Each tray in a picking robot's rack has hollow side rails, folded from 1.5 mm steel and open toward the container. At the rail's end the top strip and the side wall meet nothing, so they flex when someone leans there. Design an insert that ties them together.

Inside, the rail is 47 mm high and 28.5 wide, with bends of 1.5 mm inner radius. From the tray's end wall inward, 21.5 mm of length is free before the light strip. The bottom tray has no end wall at its front: its rails end there 1.5 mm short of where the wall's inner face would be. One M4 x 10 button screw comes through the side wall, 23 mm below the underside of the top strip. Another comes down through the top, 12.5 mm from the side wall's inner face. Both are 10.3 mm from the end wall.

Allow 500 N for a person's weight against the rail. Six trays with four ends each make 24 per robot and 1,200 a year.

At 1,200 a year this should be a cut length of bar with two holes. Acetal saws and taps cleanly, needs no coating and doesn't scratch the painted rail.

The block is 46 high and 25 wide, so it lies against the top strip and the side wall with 1 mm to spare below. Its long edges are rounded to 2 mm, more than the rail's 1.5 mm bends, so it seats flat on both walls. It is 20 long, which leaves 0.3 at the end wall and 1.2 before the light strip. At the bottom tray's front, where there is no end wall, it stands 1.2 out of the rail, with nothing in its way.

Both threads sit in the middle of their faces, so the block fits either way round. Each is M4, 11 deep. The screw reaches in 8.5 mm after the sheet. At 500 N the thread shears at about 500/(π x 3.3 x 8.5) = 6 MPa, little for acetal. The two drillings end short of each other.

CAD program (CadQuery, mm):

```python
"""Rail end block. The origin is its middle; x runs along the rail, y points to the side wall and z up to the top strip."""

import cadquery as cq

PITCH = {3: 0.5, 4: 0.7, 5: 0.8, 6: 1, 8: 1.25, 10: 1.5}
BLOCK_L, BLOCK_W, BLOCK_H, BLOCK_R, BLOCK_THREAD = 20, 25, 46, 2, 11


def blind_thread(d, depth, plane):
    """A tapped hole under the plane's origin, with the tap drill three pitches deeper; the plane's y axis points out of the piece."""
    core, floor = (d - PITCH[d]) / 2, -depth - 3 * PITCH[d]
    section = [(0, 0), (d / 2, 0), (d / 2, -depth), (core, -depth), (core, floor), (0, floor - 0.6 * core)]
    return cq.Workplane(plane).polyline(section).close().revolve(360, (0, 0, 0), (0, 1, 0))


block = (
    cq.Workplane("XY")
    .box(BLOCK_L, BLOCK_W, BLOCK_H)
    .edges("|X")
    .fillet(BLOCK_R)
    .cut(blind_thread(4, BLOCK_THREAD, cq.Plane.named("XY", (0, BLOCK_W / 2, 0))))
    .cut(blind_thread(4, BLOCK_THREAD, cq.Plane.named("XZ", (0, 0, BLOCK_H / 2))))
)

result = block
```
